The drive roller of a belt conveyor turns in two side plates, each 6 mm thick. At each side we need a part that holds the bearing and centres it on the plate.

Measure outward from the plate's outer face. The bearing is a 6004, 20 × 42 × 12 mm, from 0 to 12 mm. The plate has a 52.3 mm hole, cut open toward the conveyor's end by a 26 mm slot, through which the roller's shaft slides in. Round it are four M6 threads on a 66 mm circle. The 20 mm shaft may run on outward through your part to a gearmotor. Stay within 20 mm outward and 95 mm across.

The plates are welded, so their spacing varies by a few tenths. Take 300 N of belt pull on each bearing. It stands in a dry enclosure. 240 a year.

This is a round flange with a stepped bore, so it is turned from 6061-T6 bar, with bolt holes added on the mill. At 300 N the bearing presses on its seat with only 300 / (42 × 12) = 0.6 MPa, so aluminium will do.

A 52 mm pilot reaches 4 mm into the plate's hole and centres the shaft. The flange, 82 mm across and 15 mm thick, bridges the slot once the roller is in.

The seat is bored 0.011 mm under 42 mm to hold the outer ring by a press fit. It runs to 12.5 mm, half a millimetre past the bearing, which leaves room for the welded width. Behind it a 36 mm bore forms a shoulder 3 mm high and lets the shaft through.

Four 6.6 mm holes have 11 mm counterbores, 5 mm deep. They leave 10 mm of flange under the heads.

The model, in FreeCAD:

```python
"""Bearing housing. z runs outward along the shaft from midway between the two plates; the plate's outer face is at z = 140."""

import math

import FreeCAD as App
import Part
from FreeCAD import Vector


def steps(start, *lands, lead=0.5, bore=False):
    """(diameter, z) corners of a shaft or bore from z = start; each land is (diameter, z of its end). Outside corners get a lead-in."""
    points, sign = [], -1 if bore else 1
    for k, (d, end) in enumerate(lands):
        first, last = (min(lead, max(sign * (d - lands[n][0]) / 4, 0)) if 0 <= n < len(lands) else lead for n in (k - 1, k + 1))
        points += [(d - 2 * sign * first, start)] * bool(first) + [(d, start + first), (d, end - last)] + [(d - 2 * sign * last, end)] * bool(last)
        start = end
    return points


def polar(r, angle):
    return r * math.cos(math.radians(angle)), r * math.sin(math.radians(angle))


def bolt_circle(d, count, start=0):
    return [polar(d / 2, start + 360 * k / count) for k in range(count)]


SEAT_FIT = 0.011
LANE_W = 280
HOUSING_END, HOUSING_PILOT, HOUSING_BOLTS = 155, 52, bolt_circle(66, 4, 45)
BEARING_HOUSING_OUT = steps(136, (HOUSING_PILOT, LANE_W / 2), (82, HOUSING_END))
BEARING_HOUSING_IN = steps(136, (42 - SEAT_FIT, LANE_W / 2 + 12.5), (36, HOUSING_END), bore=True)  # 0.5 spare for the welded width


def half_section(outside, inside):
    """Half the section of a round piece about z, from (diameter, z) corners with z rising."""
    points = [Vector(d / 2, 0, z) for d, z in outside + inside[::-1]]
    return Part.Face(Part.makePolygon(points + points[:1]))


def drilled(shape, points, z, d, depth):
    """A hole down from height z at each point."""
    return shape.cut([Part.makeCylinder(d / 2, depth, Vector(x, y, z - depth)) for x, y in points])


housing = half_section(BEARING_HOUSING_OUT, BEARING_HOUSING_IN).revolve(Vector(0, 0, 0), Vector(0, 0, 1), 360)
housing = drilled(housing, HOUSING_BOLTS, HOUSING_END, 6.6, HOUSING_END - LANE_W / 2)
housing = drilled(housing, HOUSING_BOLTS, HOUSING_END, 11, 5)

result = housing
Part.show(result)
```
